Three of these contacts carry a servo motor's phases from the cable plug to the leads inside.

z = 0 is the upper face of the connector's plastic floor, which is 4.4 mm thick.

- Plug side: a socket for a 1.5 mm round pin, which may reach z = 3.8.
- Floor: a 1.49 mm through hole for each contact. Contacts stand 3.8 mm apart, with plastic barriers that leave 2.9 mm between them.
- The contact goes in from above and must not be pushed through when the cable is plugged in, or pulled out when it is unplugged.
- Lead: 0.35 mm² stranded copper, about 0.75 mm across when bare, attached before the contact is fitted; lead and contact pass down the hole together.
- For creepage, the metal must end at least 1 mm inside the hole's lower mouth.
- Current: 1.6 A rms continuously, 6.6 A for seconds.
- Need: 180,000 a year.

Plugging pushes the contact down, so it needs a stop: a collar 2.4 mm across and 0.5 mm high that rests on the floor and clears the barriers by 0.25 mm a side.

The shape is round but for a knurl, which suits cold heading. The collar is upset and the barrel extruded from brass wire, and the knurl is rolled on, with almost no waste at 180,000 a year. Brass C260 forms well and conducts well enough: 6.6 A in the 1.77 mm² pin is 3.7 A/mm². Silver plating keeps the contact resistance low.

The pin is 1.5 mm thick, a light press in the 1.49 mm hole, and rises to 3.8 mm with a tapered tip that finds the socket. That press alone wouldn't surely hold it when the cable is unplugged: it is only 0.01 mm, and a moulded hole varies by more than that. So the tail has a rolled knurl just under the collar, 1.6 mm across and 0.8 mm long, which ends 0.1 mm above the barrel. Its teeth bite 0.055 mm a side into the plastic, and still 0.03 mm if the hole is 0.05 mm too wide. The knurl's foot is tapered, so it presses the plastic aside and doesn't shave it off.

The tail reaches 3.2 mm down and ends 1.2 mm inside the hole. Its last 2.2 mm is a crimp barrel with a 0.85 mm bore for the strands. The barrel is no wider than the pin, so it follows its lead down the hole.

The model, in FreeCAD:

```python
"""Power contact."""

import FreeCAD as App
import Part
from FreeCAD import Vector

POWER_PIN = (1.5, 2.4, 0.5, 3.2, 3.8)  # pin, collar, collar's height, tail, reach above the floor
POWER_BARREL = (0.85, 2.2)  # bore and depth of the crimp barrel in the tail, for 0.35 mm2
KNURL_D, KNURL_TOP, KNURL_FOOT, KNURL_TAPER = 1.6, -0.1, -0.9, 0.2  # bites into the 1.49 hole; the taper keeps it from shaving the plastic
KNURL_TEETH, KNURL_FLUTE_R = 12, 0.12

ORIGIN = Vector(0, 0, 0)
Z_AXIS = Vector(0, 0, 1)


def half_section(points):
    """The half section of a round piece, from (radius, z) points."""
    corners = [Vector(r, 0, z) for r, z in points]
    return Part.Face(Part.makePolygon(corners + corners[:1]))


def contact_section(d, collar, collar_h, tail, reach, bore, depth):
    """A pin with a collar, and a band for the knurl below it; its tail is a crimp barrel, drawn before the lead is crimped in it"""
    r, point = d / 2, d / 5
    return [
        (0, depth - tail), (bore / 2, depth - tail), (bore / 2, -tail), (r, -tail),
        (r, KNURL_FOOT), (KNURL_D / 2, KNURL_FOOT + KNURL_TAPER), (KNURL_D / 2, KNURL_TOP), (r, KNURL_TOP), (r, 0),
        (collar / 2, 0), (collar / 2, collar_h), (r, collar_h), (r, reach - 2 * point), (r - point, reach), (0, reach),
    ]


pin = POWER_PIN
barrel = POWER_BARREL

# The section is turned to the first flute, so that the seam doesn't split a tooth
first_flute = 180 / KNURL_TEETH
section = half_section(contact_section(*pin, *barrel)).rotated(ORIGIN, Z_AXIS, first_flute)
body = section.revolve(ORIGIN, Z_AXIS, 360)

# The flutes between the knurl's teeth run out just past both its ends
flute = Part.makeCylinder(KNURL_FLUTE_R, KNURL_TOP - KNURL_FOOT + 0.1, Vector(KNURL_D / 2, 0, KNURL_FOOT - 0.05))
flutes = [flute.rotated(ORIGIN, Z_AXIS, first_flute + i * 360 / KNURL_TEETH) for i in range(KNURL_TEETH)]

result = body.cut(flutes)
Part.show(result)
```
